- Sits between a locknut and the upper of two ball bearings on a drive screw, and passes the nut's clamping force on.
- Datum: upper face of the bearing's inner ring.
- Screw: 8 mm diameter; its thread starts 1 mm above the datum.
- Inner ring: 12.5 mm outside. The shield round it stands still.
- Locknut M8 x 1, 14 mm across flats.
- A fixed cover round it, 3 mm thick, has a 19 mm hole.
- Besides the clamping force it carries 280 N of thrust.
- Turns at up to 1200 rpm, lightly oiled, indoors.
- Needed: 400 a year.

The nut is wider than the inner ring and would overlap the fixed shield. A ring of 12 outside touches the turning ring only. Its bore of 8.1 slides over the screw.

At 3 long it bridges the unthreaded millimetre, so the nut tightens before its thread runs out. It also lifts the nut level with the top of the cover, where a spanner reaches it.

The thrust adds little stress: 280 N on 62 mm² is 4.5 MPa. Parallel faces matter more, because a wedge would bend the screw as the nut is tightened. The ring is turned from 303 stainless bar, which cuts cleanly and doesn't rust, and both faces are then ground.

The part in build123d (millimetres):

```python
"""Spacer."""

from functools import cache
from build123d import *

SPACER_D = 12
SPACER_BORE = 8.1
SPACER_L = 3


def outline(*corners):
    """A polygon; a corner's third number is its radius."""
    with BuildSketch() as shape:
        Polygon(*[c[:2] for c in corners], align=None)
        for x, y, *radius in corners:
            if radius:
                fillet(shape.vertices().sort_by_distance((x, y, 0))[0], radius[0])
    return shape.sketch


@cache
def turned(*corners):
    """A round body about z, from the (radius, z) corners of its half section."""
    with BuildPart() as body:
        revolve(Plane.XZ * outline(*corners), Axis.Z)
    return body.part


def rod(d, z0, z1, bore=0):
    return turned((bore / 2, z0), (d / 2, z0), (d / 2, z1), (bore / 2, z1))


with BuildPart() as spacer:
    add(rod(SPACER_D, 0, SPACER_L, SPACER_BORE))

result = spacer.part
```
